A removable camera head plugs in from the front through a carrier plate. Behind the plate, this part holds the socket that it meets and keeps the socket's wiring dry. Origin: head axis on the plate's rear face; x to the rear, z up.

- Socket: seat at x = 22 on the axis, M16 x 1 with a flat on top, 7 mm from the axis. Flange 24 mm in front, with its own O-ring that seals on the seat, 9 mm of body behind the seat, nut 19 across flats. It must not turn.
- A hand nut, 40 mm across, turns on the axis between plate and socket.
- Plate: holes for M4 screws at y = ±8, z = −29; a 4.5 mm lead hole at z = −28.
- The wiring must stay reachable from behind, through a 4 mm cover.
- Parts of the vehicle pass 51 mm behind the plate.
- Air inside; 3 m of water outside.
- 200 a year.

The hand nut needs free space all round the axis, so the housing can touch the plate only below it. A foot 32 mm wide bridges the 22 mm gap, its top 1.5 mm under the nut. The foot holds two M4 threads and the lead's channel, all inside one oval O-ring, so neither screws nor lead open a leak.

Behind it stands a box 23 mm deep. With its cover it ends 49 mm from the plate, inside the 51 mm. The socket sits in a D-shaped hole in the 5 mm front wall, whose flat clocks it. The room behind is 26 x 46 mm and 18 mm deep, enough for the nut and for bending the lead upwards.

The rear face carries an O-ring groove and, outside it, seven M2.5 threads for the cover. Milled from a 6061 block in two set-ups, foot and box are one piece with no joint to seal.

The part in build123d (millimetres):

```python
"""Tail housing. Here x = 0 lies 63 mm ahead of the plate's rear face; y and z run from the head axis."""

from build123d import *

UP = (0, 0, 1)
FRONT = (-1, 0, 0)
REAR = (1, 0, 0)
RIGHT = (0, 1, 0)
SIDES = (-1, 1)
BELOW = (Align.CENTER, Align.CENTER, Align.MAX)
PITCH = {2: 0.4, 2.5: 0.45, 3: 0.5, 4: 0.7, 5: 0.8, 6: 1.0, 8: 1.25, 10: 1.5}  # ISO 261 coarse
CLEAR = {2: 2.4, 2.5: 2.9, 3: 3.4, 4: 4.5, 5: 5.5, 6: 6.6, 8: 9}  # ISO 273 medium
GROOVE = {1.5: (2.15, 1.15), 2: (2.8, 1.55)}  # O-ring cord: groove width, depth
CARRIER_DEEP = 55
ROOM_SEAL_OUT = 2.4
PLATE_THICK = 8
TAIL_X = (85, 108)
TAIL_ROOM, TAIL_ROOM_Z, TAIL_FLOOR = (26, 46, 8), -7.5, 5
TAIL_OUTLINE, TAIL_CROWN = [(17, -37), (31, -19), (31, 8), (0, 39)], 22
BRIDGE_HALF, BRIDGE_TOP, BRIDGE_SCREWS, BRIDGE_WAY = 16, -21.5, [(s * 8, -29) for s in SIDES], (0, -28)
BRIDGE_SEAL, BRIDGE_SEAL_Z = (27, 11, 5.5, 1.5), -29.2
TAIL_SCREWS = [(s * y, z) for y, z in ((15.5, -33.5), (27.7, -16), (27.7, 6)) for s in SIDES] + [(0, 26.7)]
HEAD_SOCKET_D = 16
SOCKET_FLAT = 7


def on(way, at, points):
    """Points of a face that is square to way, at that coordinate."""
    k = [abs(v) for v in way].index(1)
    return [(*p[:k], at, *p[k:]) for p in points]


def seat(point, way, x_dir=None):
    return Location(Plane(origin=point, z_dir=way, x_dir=x_dir))


def mirrored(points):
    return [*points, *((-x, y) for x, y in reversed(points) if x)]


def wide(span):
    return abs(span[1] - span[0])


def drill(points, way, d, depth, lead_in=0.0):
    with Locations(*(seat(p, way) for p in points)):
        Cylinder(d / 2, depth, align=BELOW, mode=Mode.SUBTRACT)
        if lead_in:
            Cone(d / 2, d / 2 + lead_in, lead_in, align=BELOW, mode=Mode.SUBTRACT)


def tap(points, way, d, depth, pitch=None):
    """A blind thread, with two pitches of drilled hole under it."""
    pitch = pitch or PITCH[d]
    drill(points, way, round(d - pitch + 0.001, 2 if d < 3 else 1), depth + 2 * pitch)
    drill(points, way, d, depth)


def seal_groove(plane, length, width, radius, cord):
    """An O-ring groove in a face, round a rounded rectangle or a circle."""
    gap, depth = GROOVE[cord]
    with BuildSketch(plane) as groove:
        for side, mode in ((1, Mode.ADD), (-1, Mode.SUBTRACT)):
            if length == width == 2 * radius:
                Circle(radius + side * gap / 2, mode=mode)
            elif width == 2 * radius:
                SlotOverall(length + side * gap, width + side * gap, mode=mode)
            else:
                RectangleRounded(length + side * gap, width + side * gap, radius + side * gap / 2, mode=mode)
    extrude(groove.sketch, amount=-depth, mode=Mode.SUBTRACT)


def d_section(d, flat):
    """A circle with a flat that far along +x."""
    with BuildSketch() as section:
        Circle(d / 2)
        with Locations((flat, 0)):
            Rectangle(d, d, align=(Align.MIN, Align.CENTER), mode=Mode.SUBTRACT)
    return section.sketch


def corners_at(sketch, test):
    return [v for v in sketch.vertices() if test(round(v.X, 3), round(v.Y, 3))]


def tail_outline():
    with BuildSketch() as outline:
        Polygon(*mirrored(TAIL_OUTLINE), align=None)
        fillet(corners_at(outline, lambda y, z: y == 0), TAIL_CROWN)
    return Plane.YZ * outline.sketch


TAIL_SEAL = (TAIL_ROOM[0] + 2 * ROOM_SEAL_OUT, TAIL_ROOM[1] + 2 * ROOM_SEAL_OUT, TAIL_ROOM[2] + ROOM_SEAL_OUT, 1.5)

root = CARRIER_DEEP + PLATE_THICK
with BuildPart() as tail:
    extrude(Pos(TAIL_X[0], 0, 0) * tail_outline(), amount=wide(TAIL_X), dir=REAR)
    with Locations((root, 0, BRIDGE_TOP)):
        Box(TAIL_X[0] - root, 2 * BRIDGE_HALF, BRIDGE_TOP - TAIL_OUTLINE[0][1], align=(Align.MIN, Align.CENTER, Align.MAX))
    face = Plane(origin=(TAIL_X[1], 0, TAIL_ROOM_Z), x_dir=RIGHT, z_dir=REAR)
    with BuildSketch(face):
        RectangleRounded(*TAIL_ROOM)
    extrude(amount=TAIL_FLOOR - wide(TAIL_X), mode=Mode.SUBTRACT)
    seal_groove(face, *TAIL_SEAL)
    extrude(Plane(origin=(TAIL_X[0], 0, 0), x_dir=UP, z_dir=REAR) * d_section(HEAD_SOCKET_D + 0.1, SOCKET_FLAT + 0.05), amount=TAIL_FLOOR, dir=REAR, mode=Mode.SUBTRACT)  # its flat clocks the socket
    drill([(root, *BRIDGE_WAY)], FRONT, CLEAR[4], TAIL_X[0] - root + TAIL_FLOOR)
    seal_groove(Plane(origin=(root, 0, BRIDGE_SEAL_Z), x_dir=RIGHT, z_dir=FRONT), *BRIDGE_SEAL)
    tap(on(FRONT, root, BRIDGE_SCREWS), FRONT, 4, 9.5)
    tap(on(REAR, TAIL_X[1], TAIL_SCREWS), REAR, 2.5, 7)

result = tail.part
```
